Background: a coil spring pushes down on a hinged wheel arm through this small seat. Datum: the spring's axis, at the seat's underside.

Requirements:
- It joins the arm's flat steel side, 32 from the axis.
- Spring: 46 outside and 35 inside, standing on top, up to 950 N.
- A fixed guide rod, 14 in diameter, runs down the axis. A 30 mm shoulder on it above and a 36 mm washer below stop the seat at its ends of travel.
- The arm hinges 385 away and 25 lower, from 4 degrees down to 5 degrees up. The rod must never rub.
- Splashed from the floor.
- 200 a year.

The hole decides whether this piece works. At 5 degrees up, its far top edge has moved 4.4 mm sideways toward the fixed rod. A 28 mm hole round the 14 mm rod gives 7 mm, which leaves 2.6. It is still smaller than the 30 mm shoulder and the 36 mm washer, so both stops catch it.

A 24 mm hole would leave only 0.6 mm, which is too little. The seat is welded to the arm and the rod hangs from a welded frame, both 385 mm from the hinge, and each can easily lie 1 mm out, so the rod could rub. The 28 mm hole has room for both errors at once. At 5 degrees up its far edge lies 9.6 mm from the rod's axis, and the shoulder reaches 15, so it still catches the seat; so does the washer, which reaches 18 against the hole's 14.8 at 4 degrees down.

The seat is a rectangle of S235, 62 x 56 x 8 mm, laser-cut, welded to the arm along one 56 mm edge and painted with it against the splashes. The spring's 46 mm leaves 5 mm to spare at each side and 7 at the free end.

At the weld 950 N acts on a 32 mm lever: 30 N m, which gives 51 MPa in the 8 mm plate. That leaves a margin for the blows at the stops.

CAD program (build123d, mm):

```python
"""Swing tab."""

from build123d import *

PLATE = 8
SWING_X = 300
SPRING_X = 268
UP = (Align.CENTER, Align.CENTER, Align.MIN)
CUT = Mode.SUBTRACT
ORIGIN = [(0, 0)]


def rod(d, z0, z1, at=ORIGIN, on=Plane.XY, mode=Mode.ADD):
    with Locations(*[on.location * Pos(x, y, min(z0, z1)) for x, y in at]):
        Cylinder(d / 2, abs(z1 - z0), align=UP, mode=mode)


def bore(d, z0, z1, at=ORIGIN, on=Plane.XY):
    rod(d, z0, z1, at, on, CUT)


def pad(w, h, z0, z1, r=0, at=ORIGIN, on=Plane.XY, mode=Mode.ADD):
    """Rectangles of w by h, with corners of r, from z0 to z1."""
    with BuildSketch(on.offset(min(z0, z1))) as outline:
        with Locations(*at):
            if r and 2 * r >= min(w, h):
                SlotOverall(max(w, h), min(w, h), rotation=90 * (h > w))
            elif r:
                RectangleRounded(w, h, r)
            else:
                Rectangle(w, h)
    extrude(outline.sketch, abs(z1 - z0), dir=on.z_dir, mode=mode)


def block(x0, x1, y0, y1, z0, z1, r=0, on=Plane.XY, mode=Mode.ADD):
    pad(abs(x1 - x0), abs(y1 - y0), z0, z1, r, [((x0 + x1) / 2, (y0 + y1) / 2)], on, mode)


with BuildPart() as tab:
    block(-30, SWING_X - SPRING_X, -28, 28, 0, PLATE)
    bore(28, 0, PLATE)  # clears the guide rod as the arm swings, and both stops still catch it

result = tab.part
```
